At the motor end of a ball screw module two rubber buffers catch an overrunning carriage. They need a seat in front of the screw's fixed bearing unit.

All positions are from the screw's axis.
- Behind: the bearing unit's flange, 52 mm square with corners turned to 63, with four 5.5 mm holes on a 50 mm circle at 45°. M5 screws hold the flange to the housing behind it.
- In front: two buffers, 20 mm across and 25 long, with M5 studs 8 mm long, at 22 mm on each side of the axis and level with it.
- The 20 mm screw turns through the middle.
- The moving nut housing's top, from 15 mm above the axis, comes within 13 mm of this piece before the buffers are squashed.
- Room: base 25 mm below the axis; the carriage's tunnel is 71 wide, with its roof 35 above.
- Blow: about 8 kN on the pair, estimated.
- 600 a year.

The blow goes straight back into the bearing unit's flange, so the plate works mainly in compression. The buffers' centres, at 22 mm, are still over the flange, which ends at 26 mm.

Ten millimetres of 6061-T6 take the 8 mm studs in threads tapped right through. The plate is 64 mm wide, just enough to back the full 20 mm of each buffer, and 48 mm high, which leaves 1 mm over the base.

The bearing unit's own four M5 screws hold the plate as well, so it needs no fixing of its own. Their heads sink into counterbores 5.5 mm deep. If the buffers ever squash fully, the nut housing meets a flat face and not a screw head. A 22 mm hole clears the ball screw by 1 mm all round.

The plate is milled from flat bar on both sides and anodised black.

The model, in build123d:

```python
"""Buffer plate. x runs along the screw toward the motor; z counts from the underside of the base, so the screw's axis lies at z = 45."""

import math
from typing import NamedTuple
from build123d import *

AXIS_Z = 45  # height of the ball screw
PASSAGE_D = 22  # where the screw runs through a wall
FK_PCD = 50
BUFFER_THREAD = 5
BUFFER_Y = 22
BUFFER_PLATE_T, BUFFER_PLATE_W, BUFFER_PLATE_H, BUFFER_PLATE_SINK = 10, 64, 48, 5.5  # carries the two buffers, on the flange of the bearing unit, an FK15
SIDES = (-1, 1)
PITCH = {3: 0.5, 4: 0.7, 5: 0.8, 6: 1, 8: 1.25, 10: 1.5}
CORE = {3: 2.5, 4: 3.3, 5: 4.2, 6: 5, 8: 6.8, 10: 8.5}
CLEARANCE = {3: 3.4, 4: 4.5, 5: 5.5, 6: 6.6, 10: 11}
COUNTERBORE = {5: 9.5, 6: 11, 10: 17}
DOWN = (0, 0, -1)
EAST = (1, 0, 0)
TOP = (Align.CENTER, Align.CENTER, Align.MAX)


class Holes(NamedTuple):
    """Like holes that start at the points `at` and run along `way`."""

    kind: str
    d: float
    depth: float
    at: list
    way: tuple
    through: bool = False
    pilot: float = 0  # drill under a tap or reamer, and its depth
    pilot_depth: float = 0
    head: float = 0  # counterbore, and its depth
    sink: float = 0
    lead: float = 0  # lead-in chamfer


def tapped(m, depth, at, way=DOWN, through=False):
    return Holes("tap", m, depth, at, way, through, CORE[m], depth if through else depth + 3 * PITCH[m])


def clear(m, depth, at, way=DOWN, sink=0):
    return Holes("drill", CLEARANCE[m], depth, at, way, True, head=COUNTERBORE[m] if sink else 0, sink=sink)


def milled(d, depth, at, way, through=False):
    return Holes("mill", d, depth, at, way, through)


def seats(holes, grip=0):
    """Where the heads of the screws bear: in the counterbore, or on a piece `grip` thick that lies over the hole."""
    way = Vector(holes.way)
    return [Plane(Vector(p) + way * (holes.sink - grip), z_dir=-way).location for p in holes.at]


def cut_holes(table):
    """Takes a table of holes out of the piece that is being built."""
    for h in table.values():
        with Locations(*seats(h, h.sink)):
            Cylinder(h.d / 2, h.depth, align=TOP, mode=Mode.SUBTRACT)
            if h.pilot_depth > h.depth:
                Cylinder(h.pilot / 2, h.pilot_depth, align=TOP, mode=Mode.SUBTRACT)
            if h.sink:
                Cylinder(h.head / 2, h.sink, align=TOP, mode=Mode.SUBTRACT)
            if h.lead:
                Cone(h.d / 2, h.d / 2 + h.lead, h.lead, align=TOP, mode=Mode.SUBTRACT)


def corners(a, b):
    return [(s * a / 2, t * b / 2) for s in SIDES for t in SIDES]


def on_screw(x):
    return [(x, 0, AXIS_Z)]


def bolt_square(x, pcd, axis_z=AXIS_Z):
    """Four holes on a circle about the screw."""
    return [(x, y, axis_z + z) for y, z in corners(pcd / math.sqrt(2), pcd / math.sqrt(2))]


def buffer_spots(x):
    return [(x, s * BUFFER_Y, AXIS_Z) for s in SIDES]


def buffer_plate_holes():
    """The plate's back lies on x = 0, against the bearing unit's flange."""
    face = -BUFFER_PLATE_T
    return {
        "screw's passage": milled(PASSAGE_D, BUFFER_PLATE_T, on_screw(face), EAST, through=True),
        "fixing": clear(5, BUFFER_PLATE_T, bolt_square(face, FK_PCD), EAST, BUFFER_PLATE_SINK),
        "buffer studs": tapped(BUFFER_THREAD, BUFFER_PLATE_T, buffer_spots(face), EAST, through=True),
    }


with BuildPart() as plate:
    with Locations(*on_screw(-BUFFER_PLATE_T / 2)):
        Box(BUFFER_PLATE_T, BUFFER_PLATE_W, BUFFER_PLATE_H)
    cut_holes(buffer_plate_holes())

result = plate.part
```
